An orbital shaker's moving plate is driven by a main crank with a throw of 1.5 mm, and three idling cranks must carry the plate and stop it from spinning. Each idler joins two 608 bearings (8 x 22 x 7 mm, inner ring 12.5 mm across). Taking the top face of the lower bearing as zero, the upper bearing starts at 12 mm, with its axis 1.5 mm to the side. Both bearings sit in 10 mm plates, flush with the facing sides, and nothing may stand out beyond the plates. Between the plates, a counterweight passes 9 mm from the lower axis. At 1,200 rpm one idler may see 35 N radially, turning with the crank, and 30 N axially in alternating directions. The throw must match the main crank's. 1,800 are needed a year.

The alternating axial load means that the crank has to hold both bearings lengthwise as well as carry them. Each end is therefore a journal with a shoulder on one side of the bearing and a circlip groove on the other, 7 mm away. The shoulders are 11 mm across and 2 mm high, so they touch only the inner rings.

Between them an 8 mm thick web, 15 mm across, joins the two axes. It covers the offset shoulder, which reaches 7 mm from the lower axis, and leaves 1.5 mm to the counterweight.

I turn it from C45, the second end in an offset chuck, and grind the journals to 7.99 mm. That is a push fit, which is enough because the load turns with the crank and doesn't make the ring creep. Strength is no issue: 35 N at the upper bearing gives about 11 MPa at the lower journal's root. The journals are 9.5 mm long and end 0.5 mm inside the plates.

CAD program (FreeCAD, mm):

```python
"""Idler crank."""

import FreeCAD as App
import Part
from FreeCAD import Vector

FLIP = App.Placement(Vector(0, 0, 0), App.Rotation(Vector(1, 0, 0), 180))
EDGE = 0.5
THROW = 1.5
SHAFT_D = 8
SHOULDER_D = 11
SHOULDER_L = 2
BEARING_W = 7
JOURNAL_D = SHAFT_D - 0.01
WEIGHT_T = 8
CRANK_RISE = WEIGHT_T + 2 * SHOULDER_L
WEB_D = 15
JOURNAL_L = 9.5
CLIP_GROOVE = 7.6
CLIP_GROOVE_W = 0.9


def ring(d, bore, h):
    return Part.makeCylinder(d / 2, h).cut(Part.makeCylinder(bore / 2, h))


crank = Part.makeCylinder(WEB_D / 2, WEIGHT_T, Vector(0, 0, SHOULDER_L))
for end in (FLIP, App.Placement(Vector(THROW, 0, CRANK_RISE), App.Rotation())):
    shoulder = Part.makeCylinder(SHOULDER_D / 2, SHOULDER_L, Vector(0, 0, -SHOULDER_L))
    journal = Part.makeCylinder(JOURNAL_D / 2, JOURNAL_L)
    groove = ring(SHAFT_D + 1, CLIP_GROOVE, CLIP_GROOVE_W)
    journal = journal.cut(groove.translated(Vector(0, 0, BEARING_W)))
    crank = crank.multiFuse([s.transformed(end.toMatrix()) for s in (shoulder, journal)])
crank = crank.removeSplitter()

tips = [
    e
    for e in crank.Edges
    if e.CenterOfMass.z < -JOURNAL_L + 0.01
    or e.CenterOfMass.z > CRANK_RISE + JOURNAL_L - 0.01
]
crank = crank.makeChamfer(EDGE, tips)

result = crank
Part.show(result)
```
